Lid of a servo motor's connector box; it carries two angled cable connectors. Datum: underside z = 0, origin at the middle, x along the motor.

- Box: rim 86 × 56 mm, opening 74.6 × 44.6 mm with its corners cut back. Four M4 screws at 78 × 47 mm; a rubber gasket lies under the lid.
- Connector feet: 26 mm square, centred at (22.5, 15) and (−21, −15), seated at z = 13. Each has four M3 screws on a 19.8 mm square and an O-ring between 17 and 21 mm diameter.
- Leads pass up through each foot's 15 mm bore.
- A plug in the box rises to z = 7.9 between x = −5 and 22, y = −20 and −6.
- Beside it, a screw head 7.6 mm across at (10, 0) rises to z = 2.2.
- The installer turns the connectors by hand; cables tug on them.
- Coolant splash, IP65, about 100 °C.
- 10,000 a year.

The plug below needs headroom and the feet need a flat seat above it, so the lid is a hollow casting and not a flat plate. It is die-cast in A380 and milled on the underside and the two pads.

The ceiling lies at z = 9.5, which clears the plug by 1.6 mm under a 2.5 mm roof. The pads rise to z = 13 and are nearly as large as the feet.

Through holes for the M3 screws would let water in, so they are blind: 6.5 mm of thread in holes drilled 8 mm. That is deeper than the roof, so bosses hang from the ceiling under the screws that stand over the hollow. They end at z = 3, and the one at (12.6, 5.1) clears the screw head in the box by 0.8 mm.

The M4 screws bear on a low flange of 3.5 mm. The raised part is cut back around them by 5 mm radius, which leaves room for a 7 mm head, though the pad at (22.5, 15) comes within 0.1 mm of one. A 15 mm bore in each pad continues that of the foot, and the face around it stays whole for the O-ring.

The model, in CadQuery:

```python
"""Connector plate."""

import math
import cadquery as cq

STOCK = 0.5  # left on faces that are cut
DRAFT_OUT = 1.5
DRAFT_IN = 3
CAST_FILLET = 1.2
M4_HOLE = 4.5
BOX_L = 86
BOX_W = 56
BOX_R = 3.5
POCKET = (74.6, 44.6, 7)
PLATE_T, PLATE_H, PLATE_STEP, PLATE_WALL, NOTCH_R = 3.5, 12, 3, 2.5, 5.5
PLATE_SCREWS = (78, 47)
PAD, PAD_H, PAD_R, PAD_BORE = 26, 13, 3, 15
POWER_PAD, FEEDBACK_PAD = (22.5, 15), (-21, -15)  # from the middle of the plate
PLATE_ROOM, PAD_BOSS_D, M3_THREAD, M3_DRILLED = (*POCKET[:2], 9), 6.5, 6.5, 8
FOOT_SCREWS = 19.8


def slope(degrees):
    return math.tan(math.radians(degrees))


def corners(x, y):
    return [(x, y), (-x, y), (-x, -y), (x, -y)]


def drafted(sketch, z, height, taper):
    """A sketch extruded with draft, from the height z."""
    return cq.Workplane("XY").placeSketch(sketch).extrude(height, taper=taper).translate((0, 0, z))


def octagon(length, width, cut, radius=3):
    """A rounded rectangle that is cut back round the plate's screws."""
    x, y = length / 2, width / 2
    quarter = [(x, y - cut), (x - cut, y)]
    half = quarter + [(-u, v) for u, v in reversed(quarter)]
    points = half + [(-u, -v) for u, v in half]
    return cq.Sketch().polygon(points + points[:1]).vertices().fillet(radius)


def tapped(at, d, pitch, thread, drilled, point=140):
    """A blind tapped hole downwards, as the solid to take away: the thread at its major diameter, the drilled hole and its point."""
    core = (d - pitch) / 2
    tip = core / slope(point / 2)
    return (
        cq.Workplane("XZ")
        .polyline([(0, 1), (d / 2, 1), (d / 2, -thread), (core, -thread), (core, -drilled), (0, -drilled - tip)])
        .close()
        .revolve(360, (0, 0, 0), (0, 1, 0))
        .translate(at)
    )


PLATE_HOLES = corners(PLATE_SCREWS[0] / 2, PLATE_SCREWS[1] / 2)
PADS = (POWER_PAD, FEEDBACK_PAD)
FOOT_HOLES = corners(FOOT_SCREWS / 2, FOOT_SCREWS / 2)
PAD_HOLES = [(x + u, y + v) for x, y in PADS for u, v in FOOT_HOLES]


def plate_casting():
    ceiling = PLATE_H - PLATE_WALL
    lid = (
        cq.Sketch()
        .rect(BOX_L - 2 * PLATE_STEP + 1, BOX_W - 2 * PLATE_STEP + 1)
        .push(PLATE_HOLES)
        .circle(NOTCH_R - 0.5, mode="s")
        .reset()
        .clean()
        .vertices()
        .fillet(1.5)
    )
    casting = drafted(lid, PLATE_T - 1, PLATE_H - PLATE_T + 1, 2).edges(">Z").fillet(0.8)

    flange = cq.Sketch().rect(BOX_L, BOX_W).vertices().fillet(BOX_R)
    casting = casting.union(drafted(flange, -STOCK, PLATE_T + STOCK, DRAFT_OUT))
    # The foot of the lid, inside the rim of the flange
    x, y = BOX_L / 2 - 1, BOX_W / 2 - 1
    foot = cq.selectors.BoxSelector((-x, -y, PLATE_T - 0.1), (x, y, PLATE_T + 0.1), boundingbox=True)
    casting = casting.edges(foot).fillet(0.8)

    pads = cq.Sketch().push(PADS).rect(PAD, PAD).reset().vertices().fillet(PAD_R)
    casting = casting.union(drafted(pads, -STOCK, PAD_H + 2 * STOCK, DRAFT_OUT))

    # The room for the leads, with a boss for each blind screw hole that stands over it
    hollow = drafted(octagon(*PLATE_ROOM), -STOCK, ceiling + STOCK, DRAFT_IN)
    casting = casting.cut(hollow.edges(">Z").fillet(CAST_FILLET))
    boss_d = PAD_BOSS_D + 0.8
    for x, y in PAD_HOLES:
        if abs(y) >= PLATE_ROOM[1] / 2:
            continue
        wall = math.copysign(PLATE_ROOM[0] / 2 - 1.5, x)
        if abs(wall - x) < PAD_BOSS_D:
            boss = cq.Workplane("XY", origin=((x + wall) / 2, y, ceiling + 1)).slot2D(abs(wall - x) + boss_d, boss_d)
        else:
            boss = cq.Workplane("XY", origin=(x, y, ceiling + 1)).circle(boss_d / 2)
        casting = casting.union(boss.extrude(PAD_H - M3_DRILLED - 2 - ceiling - 1, taper=DRAFT_IN))

    bores = cq.Sketch().push(PADS).circle(PAD_BORE / 2).reset()
    return casting.cut(drafted(bores, PAD_H + STOCK, ceiling - PAD_H - STOCK - CAST_FILLET, DRAFT_IN))


plate = (
    plate_casting()
    .intersect(cq.Workplane("XY").box(BOX_L + 2, BOX_W + 2, PAD_H, centered=(True, True, False)))
    .cut(cq.Workplane("XY").pushPoints(PLATE_HOLES).circle(M4_HOLE / 2).extrude(PAD_H))
)
for x, y in PAD_HOLES:
    plate = plate.cut(tapped((x, y, PAD_H), 3, 0.5, M3_THREAD, M3_DRILLED))

result = plate
```
